Design the contact that links a copper busbar plate to one 26650 cell. Thirty go on each plate, 600,000 a year.

Take the datum on the plate's outer face, centred over the cell, with the cell toward +z. The plate is 0.8 mm thick and has an 11 mm square window there, corners R0.6. Below it a plastic lip, 1 mm thick, leaves 16 mm open. The cell's flat terminal lies at z = 1.8, or 1.9 if the cell sits low.

The contact is fixed to the outer face in our shop, worked from above, and may rise 0.7 mm over it. The customer then welds it to the terminal with a two-electrode resistance welder, which handles up to 0.2 mm of metal. It must find its own place in the window.

It carries 5 A continuously and 133 A for one second in a short. The case is dry.

Nickel 200 resistance welds well, and 0.15 mm is within the welder's reach. The contact must drop 1.9 mm to meet a low cell, so I draw a square dish in a flat rim. All four walls carry current: about 32 mm x 0.15 mm = 4.8 mm² round the floor, or 1 A/mm² at 5 A.

Walls slope 15 degrees and the inner bend radii are three to four thicknesses, which suits a single draw in soft strip. The radius under the rim comes within 0.03 mm of the window's sides and centres the piece.

The cross slot, pierced after drawing, leaves four petals on an 8.1 mm flat floor. With an electrode on either side of a slot, more of the welding current passes through the cell's terminal.

The 16 mm rim laps the copper by 2.5 mm a side. Sixteen laser spots fix it, leaving marks 1.2 mm across. They start 0.3 mm outside the window's edge, so each has copper beneath it.

The model, in CadQuery:

```python
"""Tab. The tab as welded to the plate."""

from math import radians, tan
import cadquery as cq

HOLDER_LIP = 1  # the plastic lip between the plate and the cell's end
PLATE_T = 0.8  # the copper plate, which the dish passes through
TAB_W, TAB_R = 16, 4
TAB_T = 0.15
DISH_W, DISH_R = 9.8, 1.2  # inside, at the mouth
DISH_SPARE = 0.1  # for a short cell
DISH_PROUD = HOLDER_LIP + DISH_SPARE  # beyond the copper; the floor mates with the 26650 cell's terminal
DISH_DEPTH = PLATE_T + DISH_PROUD
DISH_DRAFT = 15
MOUTH_R, FLOOR_R = 0.6, 0.45  # inner radii of the draw
SLOT_L, SLOT_W, SLOT_R = 7, 1, 0.4
SPOT_D, SPOT_PITCH, SPOT_OFFSET, SPOTS_A_SIDE = 1.2, 3.2, 6.4, 4
SPOT_DEPTH = 0.03


def rounded_square(w, r):
    return cq.Sketch().rect(w, w).vertices().fillet(r)


def dish_edges(z):
    """Selects the dish's edges at height z, without the rim's outline."""
    half = DISH_W / 2 + 1
    return cq.selectors.BoxSelector(
        (-half, -half, z - 0.05), (half, half, z + 0.05), boundingbox=True
    )


def drawn_cup(rim_w=TAB_W):
    """The dish in a flat rim. Origin: the middle of the rim's seat. The cell lies toward +z."""
    outside = TAB_T * tan(radians(90 - DISH_DRAFT) / 2)  # keeps the sloping wall one strip thick
    rim_plane = cq.Workplane("XY", origin=(0, 0, -TAB_T))

    # Rim
    rim = rim_plane.placeSketch(rounded_square(rim_w, TAB_R)).extrude(TAB_T)

    # Dish, outside and then inside
    outer = (
        cq.Workplane("XY")
        .placeSketch(rounded_square(DISH_W + 2 * outside, DISH_R + outside))
        .extrude(DISH_DEPTH, taper=DISH_DRAFT)
    )
    inner = rim_plane.placeSketch(rounded_square(DISH_W, DISH_R)).extrude(
        DISH_DEPTH, taper=DISH_DRAFT
    )
    return (
        rim.union(outer)
        .cut(inner)
        .edges(dish_edges(DISH_DEPTH))
        .fillet(FLOOR_R + TAB_T)
        .edges(dish_edges(DISH_DEPTH - TAB_T))
        .fillet(FLOOR_R)
        .edges(dish_edges(0))
        .fillet(MOUTH_R)
        .edges(dish_edges(-TAB_T))
        .fillet(MOUTH_R + TAB_T)
    )


# The cross slot parts the floor into four petals, each welded to the cell
cross = (
    cq.Workplane("XY")
    .slot2D(SLOT_L, SLOT_W)
    .extrude(DISH_DEPTH)
    .union(cq.Workplane("XY").slot2D(SLOT_L, SLOT_W, 90).extrude(DISH_DEPTH))
    .edges("|Z")
    .edges(cq.selectors.BoxSelector((-SLOT_W, -SLOT_W, 0), (SLOT_W, SLOT_W, DISH_DEPTH)))
    .fillet(SLOT_R)
)

# Marks that the spot welds leave; the rim is flat until then
spots = (
    cq.Workplane("XY", origin=(0, 0, -TAB_T))
    .rarray(2 * SPOT_OFFSET, SPOT_PITCH, 2, SPOTS_A_SIDE)
    .circle(SPOT_D / 2)
    .rarray(SPOT_PITCH, 2 * SPOT_OFFSET, SPOTS_A_SIDE, 2)
    .circle(SPOT_D / 2)
    .extrude(SPOT_DEPTH)
)

result = drawn_cup().cut(cross).cut(spots)
```
